A corrugated cable conduit crosses the hub of a robot's shoulder and must be held there while the arm swings.

- Conduit: plastic, 28.5 mm outside, lying straight across the middle of a flat steel plate.
- Plate: Ø136, with two M6 threads 10 mm deep, 57 mm to either side of the conduit's centre line. Screw heads elsewhere in the plate are sunk below its face.
- The conduit must neither slide lengthwise nor be cut or crushed. It tugs and twists at every stroke.
- The piece comes off with a hexagon key when the leads are changed or the hub's screws are checked.
- Oil mist and dust; operators can touch it.
- 400 are needed a year.

To stop the conduit sliding, the strap has to squeeze it. Its crown therefore stands 27.5 mm above the plate over a 28.5 mm conduit, a squeeze of 1 mm. The crown is flat and 40 mm wide, and the sloping sides stay about 10 mm clear, so the conduit can spread sideways instead of being crushed.

A width of 38 mm spreads the grip over several corrugations. Each foot is 26 mm long and has a 6.6 mm hole, 57 mm from the middle. The feet lie flat on the plate because the heads beneath them are sunk.

DC01 sheet of 2 mm folds easily to an inside radius of 2 mm, and four bends make the whole shape from one laser-cut strip. Powder coating covers the cut edges that lie against the plastic, but it draws thin on a sharp edge, and the crown's two, if left square, would chafe the conduit as it tugs and twists. So the strip is tumbled before it is folded, until its edges are rounded by about 0.4 mm. The feet's four corners reach past the plate's round edge, where square ones could catch a hand; they are cut with a radius of 5 mm.

The model, in CadQuery:

```python
"""Conduit strap."""

import math
import cadquery as cq

STRAP_BOLTS = [(-57, 0), (57, 0)]
BOLT_HOLE_D = 6.6
CONDUIT_D, STRAP_T, STRAP_R, STRAP_W, STRAP_CORNER = 28.5, 2, 2, 38, 5
STRAP_H = CONDUIT_D - 1  # it squeezes the conduit
STRAP = [(-68, 0), (-42, 0), (-20, STRAP_H), (20, STRAP_H), (42, 0), (68, 0)]

# the upper face of the sheet, with its corners on the mitres of the bends
mitre = STRAP_T * math.tan(math.atan2(STRAP_H, 42 - 20) / 2)
upper = [
    (-68, STRAP_T),
    (-42 - mitre, STRAP_T),
    (-20 - mitre, STRAP_H + STRAP_T),
    (20 + mitre, STRAP_H + STRAP_T),
    (42 + mitre, STRAP_T),
    (68, STRAP_T),
]


def bends(*heights):
    """Picks the bend edges at these heights, without the ends of the feet."""
    return lambda e: abs(e.Center().x) < 60 and any(abs(e.Center().z - z) < 0.01 for z in heights)


# the flat strip is tumbled, which rounds its cut edges by about 0.4
strap = (
    cq.Workplane("XZ")
    .polyline(STRAP + upper[::-1])
    .close()
    .extrude(STRAP_W / 2, both=True)
)
strap = strap.edges("|Y").filter(bends(STRAP_T, STRAP_H)).fillet(STRAP_R)
strap = strap.edges("|Y").filter(bends(0, STRAP_H + STRAP_T)).fillet(STRAP_R + STRAP_T)
strap = strap.edges("|Z").fillet(STRAP_CORNER)  # the feet's corners

holes = cq.Workplane("XY").pushPoints(STRAP_BOLTS).circle(BOLT_HOLE_D / 2).extrude(STRAP_T)

result = strap.cut(holes)
```
